When someone pries at the robot's locked lid, the pull arrives at a thin sheet-metal ring behind the cargo bay. Your part lies on that ring and leads the force to the two rear uprights.

Datum: middle line, rear edge of the bay's opening (y to the rear) and top of the ring, in mm.
- Uprights at (±194, -13), each with an M5 screw from above and a 3 mm locating pin at (±194, -19.2).
- Lock brackets hang under the ring on M5 screws from below, at x = -21 and 45.7, y = 18 and 32.
- A raised rim round the bay reaches y = 6.4. The ring ends at y = 40.
- The shut lid's underside is 20.5 up. It comes down on bumpers 12.5 tall with M6 studs.
- An M8 × 1 switch at (-50, 25) senses the lid.

Loads: 340 N up at the lock, or 365 N down on the bumpers. Damp. 500 a year.

The lid and its bumpers leave 8 mm, and the rim and the ring's edge leave 32 mm of width behind the bay, once I keep 1.6 mm clear of the rim. The force must cross 388 mm between the uprights within that section, so I choose steel plate 7.94 mm thick.

At the lock's screws two 5 mm holes leave 22 mm of width. There 170 N at 173 mm gives 29 N m and about 130 MPa, well within S355. The middle rises by some 1.5 mm. Aluminium would give three times as much.

The plate is a shallow U. Its ends turn forward round the bay's corners to the uprights. It is laser cut; then the holes are drilled, reamed for the pins, and tapped. With M5, M6 and M8 × 1 threads in the plate itself, brackets, bumpers and switch need no nuts below. Two bumpers stand close to the uprights and two at x = ±80. Zinc plating keeps off rust.

The model, in CadQuery:

```python
"""Lock yoke."""

import cadquery as cq


def both(half):
    """The corners of a right half, and their mirror images."""
    return [*half, *((-x, y) for x, y in reversed(half))]


EYE_W = 10
YOKE_T = 7.94
PLAN_X = 204
REAR_POST = (194, 245)
POSTS = [(s * REAR_POST[0], REAR_POST[1]) for s in (-1, 1)]
DOWEL_D = 3
DOWEL_STEP = 6.2
DOWELS = [(x, y - DOWEL_STEP) for x, y in POSTS]
BAY = (172, -203, 258)
SERVO_X = 29.7
LOCK_SCREWS_Y, LOCK_SCREW_STEP = (276, 290), 16
SWITCH_D = 8
LID_STOPS = [(s * x, y) for x, y in ((80, 282), (186, 265)) for s in (-1, 1)]
LID_SWITCH = (-50, 283)
CLEAR = {2: 2.4, 3: 3.4, 4: 4.5, 5: 5.5, 6: 6.6, 8: 9}

CLAW_WEB_X = -EYE_W / 2
LOCK_SCREWS = [
    (web + hand * LOCK_SCREW_STEP, y)
    for hand, web in ((-1, CLAW_WEB_X), (1, SERVO_X))
    for y in LOCK_SCREWS_Y
]
RING_TAIL = [(PLAN_X, 276), (100, 298)]


def make_lock_yoke():
    """Leads a pull on the locked lid round the coaming to the rear uprights.
    The rear edge of the bay's opening, y = 0 in the brief, is y = 258 here; x and z are the brief's."""
    x, y, end = BAY[0] + 8, BAY[2] + 8, REAR_POST[1] - 19
    yoke = (
        cq.Workplane("XY")
        .polyline(both([(x, y), (x, end), (PLAN_X, end), *RING_TAIL]))
        .close()
        .extrude(YOKE_T)
    )
    # inner corners, ring tail, feet
    yoke = yoke.edges("|Z").filter(lambda e: abs(e.Center().y - y) < 1).fillet(36)
    yoke = yoke.edges("|Z").filter(lambda e: e.Center().y > y + 1).fillet(10)
    yoke = yoke.edges("|Z and <Y").fillet(3)
    return (
        yoke.faces(">Z")
        .workplane(origin=(0, 0, 0))
        .pushPoints(POSTS)
        .hole(CLEAR[5])
        .pushPoints(LOCK_SCREWS)
        .hole(5)  # M5
        .pushPoints([LID_SWITCH])
        .hole(SWITCH_D)  # M8 x 1
        .pushPoints(LID_STOPS)
        .hole(6)  # M6
        .pushPoints(DOWELS)
        .hole(DOWEL_D)  # H7
    )


result = make_lock_yoke()
```
